A desktop plotter with stepper motors stands on four feet. They must keep the motors' buzz from the desk and go on without screws.

At each corner of the sheet-steel base two tongues, 1.2 mm thick, point down at right angles to each other. Their outer edges lie 13.0 mm apart across the corner. With the desk as datum, the base's lower edge is at 22 mm and the tongue tips are at 11 mm, before the machine's weight settles.

Each foot carries about 9 N standing and should settle no more than 4 mm, since moving bolts hang to 9 mm above the desk. A hand leaning centrally adds about 13 N a foot. Dry office, 8,000 feet a year.

One piece of 1.5 mm spring wire does both jobs: it grips the tongues and it springs. It is coiled and nickel-plated.

The upper part is a close sleeve of 7.5 turns at 1.55 mm pitch, which covers the 11 mm tongues. It is 15.5 mm outside and 12.5 mm inside, so it sits 0.5 mm tight across the tongues' edges. Twisted against its winding, the coil opens and slides on.

Below, the wire flares into an open spiral out to a radius of 13.5 mm, and its last turn lies flat on the desk. The spiral's rate, G d⁴ / (64 Σ n R³), comes to about 3 N/mm, so 9 N settles it by 3 mm. A central lean sinks it at most 4 mm more, as the widest coils settle on the desk first and stiffen it, which leaves at least 2 mm under the bolts.

The part in build123d (millimetres):

```python
"""Foot. A right-hand spring of about 3 N/mm that keeps the motors' buzz from the desk; drawn as wound, without the 3 that it sinks."""

from build123d import *

BED_TOP = 46
FLANGE = 24
FOOT_D, FOOT_WIRE, FOOT_COILS, FOOT_PITCH = 15.5, 1.5, 7.5, 1.55  # its close coils are 0.5 tight across the tongues' edges
FOOT_SPIRAL = [(7.4, 7.2), (8.2, 5.4), (9.2, 3.5), (10.3, 1.5), (11.4, 0), (12.5, 0), (13.5, 0)]  # radius, and height above the desk, after each open half turn
FOOT_R = (FOOT_D - FOOT_WIRE) / 2
FOOT_HALVES = [(FOOT_R, BED_TOP - FLANGE - FOOT_WIRE - k * FOOT_PITCH / 2) for k in range(round(2 * FOOT_COILS) + 1)] + FOOT_SPIRAL
FOOT_PATH = [Vector((-1)**k * r, 0, z + FOOT_WIRE / 2) for k, (r, z) in enumerate(FOOT_HALVES)]  # the wire's middle after each half turn, from the top

with BuildPart() as foot:
    with BuildLine() as path:
        for k, (start, end) in enumerate(zip(FOOT_PATH, FOOT_PATH[1:])):
            ThreePointArc(start, (start + end) / 2 - Vector(0, (-1)**k * (end - start).length / 2), end)
    with BuildSketch(Plane(FOOT_PATH[0], z_dir=(0, -1, 0))):
        Circle(FOOT_WIRE / 2)
    sweep(path=path.wire())

result = foot.part
```
